Robot grippers sometimes share the wrist with a loose sensor lead, up to 6 mm thick, which must be kept away from the moving fingers. There is a 2.55 mm hole for a holder, 24 mm from the gripper's axis, through a flange 5.5 mm thick and 68 mm across; a 40 mm hub round that axis stands 3.5 mm above the flange, and screw heads rise 3 mm from it. The lead pulls with 5 N at most, in any direction, hands come near it, and 1,500 are fitted a year.

A single hole and a 5 N pull call for no more than a bent wire. It is 2.5 mm stainless 304, which needs no coating where hands and splashes reach it, and it is bonded into the hole.

The leg is 23 mm long. The flange holds 5.5 mm of it, and the rest lifts the hook above hub and screw heads. A 90° bend of 6 mm radius then turns the wire level, and 10 mm further on it curls through 115° at 14 mm radius, in a plane turned by 65°. The curl's inside radius is 12.75 mm, so a 6 mm lead lies loosely in it. An 11 mm tail keeps the lead from slipping off, and the open end lets it be laid in without unplugging. The tail slopes down to 10 mm above the flange, 7 mm higher than the screw heads, so a 6 mm lead passes under its end; a 17 mm leg would leave only 4 and 1 mm. The tail's end is rounded to a radius of 1 mm, as a sharp, square cut can scratch hands and the lead.

The worst pull at the tail acts 38 mm from where the leg leaves the flange: 5 × 38 / 1.53 mm³ = 124 MPa, below the yield of even soft 304.

CAD program (OpenSCAD, mm):

```openscad
// Cable hook.
//
// The origin is the leg's foot, level with the flange's underside. z points out of the
// flange's face, and the gripper's axis lies 24 mm away toward +y.

$fn = 96;
eps = 0.01;

HOOK_D = 2.5;
HOOK_BENDS = [[23, -20, 90, 6], [10, 65, 115, 14], [11, 0, 0, 0]];  // feed, turn, bend, radius
TAIL_ROUND = 1;  // spares hands and the lead

// Arc from the origin, leaving along z and curving toward +x
module bend_arc(bend, r) {
    translate([r, 0, 0])
        rotate([90, 0, 180])
            rotate_extrude(angle = bend)
                translate([r, 0])
                    circle(d = HOOK_D);
}

// Last straight, with its end's rim rounded
module tail(feed) {
    rotate_extrude()
        intersection() {
            translate([-HOOK_D / 2, -HOOK_D])
                offset(r = TAIL_ROUND)
                    offset(delta = -TAIL_ROUND)
                        square([HOOK_D, feed + HOOK_D]);
            translate([0, -eps])
                square([HOOK_D, feed + 2 * eps]);
        }
}

// Each straight and bend carries the rest of the wire in its own frame
module hook(i = 0) {
    feed = HOOK_BENDS[i][0];
    twist = HOOK_BENDS[i][1];
    bend = HOOK_BENDS[i][2];
    r = HOOK_BENDS[i][3];

    if (bend == 0) {
        tail(feed);
    } else {
        start = i == 0 ? 0 : -eps;
        translate([0, 0, start])
            cylinder(d = HOOK_D, h = feed + eps - start);
        translate([0, 0, feed])
            rotate([0, 0, twist]) {
                bend_arc(bend, r);
                translate([r, 0, 0])
                    rotate([0, bend, 0])
                        translate([-r, 0, 0])
                            hook(i + 1);
            }
    }
}

hook();
```
